The rear 6204 bearing of a servo motor (47 mm outside, 14 mm wide) must slide lengthwise in an aluminium housing that warms from 20 to 85 °C, and this part gives it a lasting seat. A wave washer behind the bearing, 39.2 to 46.6 mm across and 2.2 mm high when fitted, pushes it forwards with 90 N and needs a firm face. The housing's hub is 57 mm outside and can be bored to suit, up to 52 mm across and 18.5 mm deep; a 20 mm shaft passes through. The bearing carries 242 N across, and 12,000 motors are built a year.

A bearing that floats in bare aluminium would wear its seat and loosen as the housing warms. A steel sleeve expands with the ring, so I turn one from C45 tube and press it in.

- The outside is 51.08 mm for a 51 mm bore. Aluminium grows about 10.5 x 10⁻⁶ per K more than steel, so warming by 65 K takes 51 x 65 x 10.5 x 10⁻⁶ = 0.035 mm of that 0.08 mm, and about half the grip remains.
- The wall is 2 mm, which leaves 3 mm of aluminium in the hub.
- The bore is 47.01 mm, so the outer ring can slide. It is finished after pressing, because pressing closes the sleeve.
- A lip 1 mm thick with a 39 mm hole gives the washer a steel face.
- Length is 17.7 mm: lip, washer, bearing and 0.5 mm of lead-in at the mouth.

The part in FreeCAD (millimetres):

```python
"""Rear liner."""

import FreeCAD as App
import Part
from FreeCAD import Vector

TIGHT = 0.08
LEAD_IN = 0.5
FLANGE_T = 12
LINER_WALL = 2
FRAME_L = 72
REAR_AT = FLANGE_T + FRAME_L
REAR_BEARING = (20, 47, 14, 28.6)  # 6204
REAR_BEARING_AT, WAVE_H, LINER_LIP = 111, 2.2, 1
REAR_HUB_FROM = 26.5


def half_section(points):
    """The half section of a round piece, from (radius, z)."""
    corners = [Vector(r, 0, z) for r, z in points]
    return Part.Face(Part.makePolygon(corners + corners[:1]))


def bore_mouth(d, z, way):
    """The lead-in of a bore that runs from z in that way."""
    return [(d / 2 + LEAD_IN, z), (d / 2, z + way * LEAD_IN)]


REAR_SEAT_D = REAR_BEARING[1] + 2 * LINER_WALL
REAR_SEAT_END = REAR_BEARING_AT + REAR_BEARING[2] + WAVE_H + LINER_LIP - REAR_AT
REAR_LINER_BORE = REAR_BEARING[1] + 0.01
REAR_LINER_L = REAR_SEAT_END - REAR_HUB_FROM
REAR_LINER_OUT = [((REAR_SEAT_D + TIGHT) / 2, 0), ((REAR_SEAT_D + TIGHT) / 2, REAR_LINER_L - LEAD_IN), ((REAR_SEAT_D + TIGHT) / 2 - LEAD_IN, REAR_LINER_L)]
REAR_LINER_IN = [*bore_mouth(REAR_LINER_BORE, 0, 1), (REAR_LINER_BORE / 2, REAR_LINER_L - LINER_LIP), (19.5, REAR_LINER_L - LINER_LIP), (19.5, REAR_LINER_L)]

liner = half_section(REAR_LINER_OUT + REAR_LINER_IN[::-1]).revolve(Vector(0, 0, 0), Vector(0, 0, 1), 360)

result = liner
Part.show(result)
```
